We need the upper body of a small tracked rover, and it has to read as a pickup truck: see-through cab in front, open bed behind, struts from roof to bed. Take x toward the tail and z up from the ground. It sits on the hull's rim at z 35, which runs from x −65 to 71 and is 53 mm wide. Two M3 × 6 pan screws, heads 5.6 × 2.4 mm, go down on the centre line at x −58.5 and 32 into inserts flush with the rim and 5 mm deep. Two pegs, 2.4 mm across and 1.8 high, stand at x 68.4, 23 mm either side of the centre. The bed carries a 50 g block, up to 35 × 50 mm. Nothing may rise above z 70. Pupils lift the rover by this part, indoors. 20 a year.

A cab, a bed and struts in one piece, at this volume, means printing. I choose PETG and stand the part on its seam face, with supports under the roof and the struts.

The bed is 2.8 mm thick, 62 mm long and 43 wide, so the block lies on it with 4 mm to spare on each side. The cab's walls are 2.7 mm and its roof 2 mm, at z 61. The cab has no floor. The windscreen leans 45 degrees and the sides lean inward.

The pegs fix the tail end. The bonnet's screw is 127 mm from them, so its hole is a slot, 4.2 by 3.6 mm, which takes up the scatter between two prints.

The screw seats leave 1 mm under the heads. That puts the bed's head 0.6 mm above the floor; sinking it flush would leave only 0.4 mm to clamp. The struts are 4 mm wide and are the weak spot. At 2 mm I estimate 6 N from the side. That is too little for a part that pupils lift by: fingers that close on the struts can press with 20 N and snap them. Strength from the side grows with the square of the width, so at 4 mm they bear 4 × 6 = 24 N. The 35 mm block still passes between them if it is set toward the tail: flush with the bed's end it has 1.5 mm on each side, but hard against the cab it would catch.

The part in CadQuery (millimetres):

```python
"""Top."""

import math
import cadquery as cq

EDGE_R, SEAM_EDGE = 0.6, 0.3  # hull and top
HULL_W = 53
SEAM_Z = 35
END_X = 71
BROW_X = -65
PEG_D = 2.4
PEG_X = 68.4
PEG_Y = 23
PEG_PLAY = 0.4
PEG_SOCKET = 2
BED_Z, LOW_RAIL_Z, RAIL_Z, ROOF_Z = 37.8, 41.5, 44.7, 61
RAIL_Y, ROOF_Y, BED_Y = 25.3, 20.5, 21.6  # half widths
ROOF_FRONT_X, ROOF_REAR_X, ROOF_T = -31.3, 3, 2
BONNET_X, BONNET_Z, COWL_Z = -64, 37, 38.7
DASH_X, DASH_Z = -49.5, 40.8
BACK_ANGLE, STRUT_ANGLE = 14.5, 25  # from upright; from level. The windscreen and its pillars lean 45 degrees
CAB_WALL, STRUT_W, STRUT_H, STRUT_FOOT = 2.7, 4, 3, 2.5
HEADER_Z, SILL_Z, LOW_SILL_Z, SILL_STEP_X = 57.6, 46, 43.8, -30.8
A_PILLAR, B_PILLAR, C_PILLAR, B_PILLAR_X = 4.3, 3.4, 3.4, -11.5
TOP_SCREW_X, TOP_SEAT_Z, TOP_SINK_D = (-58.5, 32), 36, 6.6
TOP_HOLE_D, TOP_SLOT_L = 3.6, 4.2  # ISO 273 coarse; the bonnet's hole, far from the pegs, is a slot
HULL_Y = HULL_W / 2


def tan(degrees):
    return math.tan(math.radians(degrees))


def both_sides(half):
    """A closed outline from its right half."""
    return [*half, *((-y, z) for y, z in reversed(half))]


def block(side_view, end_view):
    """The solid that has these two outlines, (x, z) and (y, z)."""
    end = cq.Workplane("YZ").polyline(end_view).close().extrude(2 * END_X, both=True)
    return cq.Workplane("XZ").polyline(side_view).close().extrude(HULL_W, both=True).intersect(end)


def screen(z, behind=0):
    return ROOF_FRONT_X - (ROOF_Z - z) + behind, z

def back(z, ahead=0):
    return ROOF_REAR_X + (ROOF_Z - z) * tan(BACK_ANGLE) - ahead, z

def strut(z, below=0):
    return ROOF_REAR_X + (ROOF_Z - below - z) / tan(STRUT_ANGLE), z

def pillar(z, ahead=0):
    return B_PILLAR_X - (HEADER_Z - z) - ahead, z

def is_cab_edge(edge):
    """The roof's front and sides and the windscreen's sides, without the creases at rail height."""
    c = edge.Center()
    return BONNET_X < c.x < 0 and c.z > DASH_Z and abs(c.z - RAIL_Z) > 0.01

top = block(
    [(BROW_X, SEAM_Z), (END_X, SEAM_Z), (END_X, RAIL_Z), strut(RAIL_Z), back(ROOF_Z), screen(ROOF_Z), screen(COWL_Z), (BONNET_X, BONNET_Z)],
    both_sides([(HULL_Y, SEAM_Z), (RAIL_Y, RAIL_Z), (ROOF_Y, ROOF_Z)]))
top = top.edges().filter(is_cab_edge).fillet(EDGE_R)
top = top.edges(">X").filter(lambda e: abs(e.Center().y) > BED_Y).fillet(EDGE_R)
top = top.edges("<Z").chamfer(SEAM_EDGE)

# The cab, open below and at the windscreen
ceiling = ROOF_Z - ROOF_T
top = top.cut(block(
    [(DASH_X, SEAM_Z), back(SEAM_Z, CAB_WALL), back(ceiling, CAB_WALL), screen(ceiling, A_PILLAR), screen(HEADER_Z, A_PILLAR), screen(HEADER_Z, -1), screen(DASH_Z, -1), (DASH_X, DASH_Z)],
    both_sides([(HULL_Y - CAB_WALL, SEAM_Z), (RAIL_Y - CAB_WALL, RAIL_Z), (ROOF_Y - CAB_WALL, ROOF_Z)])))

# The bed, between rails and struts
top = top.cut(block(
    [back(BED_Z), (END_X, BED_Z), (END_X, ROOF_Z), back(ROOF_Z)],
    both_sides([(BED_Y, BED_Z), (RAIL_Y - STRUT_W, RAIL_Z), (ROOF_Y - STRUT_W, ROOF_Z)])))

# Side windows, and the openings under the struts. Fingers close on the struts, which bear about 24 N from the side
apex = ROOF_Z - STRUT_H / (1 - tan(STRUT_ANGLE) * tan(BACK_ANGLE))
foot = strut(RAIL_Z, STRUT_H)
openings = (
    cq.Workplane("XZ")
    .polyline([screen(LOW_SILL_Z, A_PILLAR), (SILL_STEP_X - (SILL_Z - LOW_SILL_Z), LOW_SILL_Z), (SILL_STEP_X, SILL_Z), pillar(SILL_Z, B_PILLAR), pillar(HEADER_Z, B_PILLAR), screen(HEADER_Z, A_PILLAR)]).close()
    .polyline([pillar(SILL_Z), back(SILL_Z, C_PILLAR), back(HEADER_Z, C_PILLAR), pillar(HEADER_Z)]).close()
    .polyline([back(LOW_RAIL_Z), (foot[0] - STRUT_FOOT, LOW_RAIL_Z), foot, back(apex)]).close()
    .extrude(HULL_Y, both=True)
)
top = top.cut(openings)

top = (
    top.copyWorkplane(cq.Workplane("XY", origin=(0, 0, COWL_Z)))
    .pushPoints([(x, 0) for x in TOP_SCREW_X])
    .cboreHole(TOP_HOLE_D, TOP_SINK_D, COWL_Z - TOP_SEAT_Z, COWL_Z - SEAM_Z)
)
slot = (
    cq.Workplane("XY", origin=(TOP_SCREW_X[0], 0, SEAM_Z))
    .slot2D(TOP_SLOT_L, TOP_HOLE_D)
    .extrude(TOP_SEAT_Z - SEAM_Z)
)
top = top.cut(slot)

# Sockets for the hull's pegs
sockets = (
    cq.Workplane("XY", origin=(0, 0, SEAM_Z))
    .pushPoints([(PEG_X, y) for y in (-PEG_Y, PEG_Y)])
    .circle((PEG_D + PEG_PLAY) / 2)
    .extrude(PEG_SOCKET)
)
result = top.cut(sockets)
```
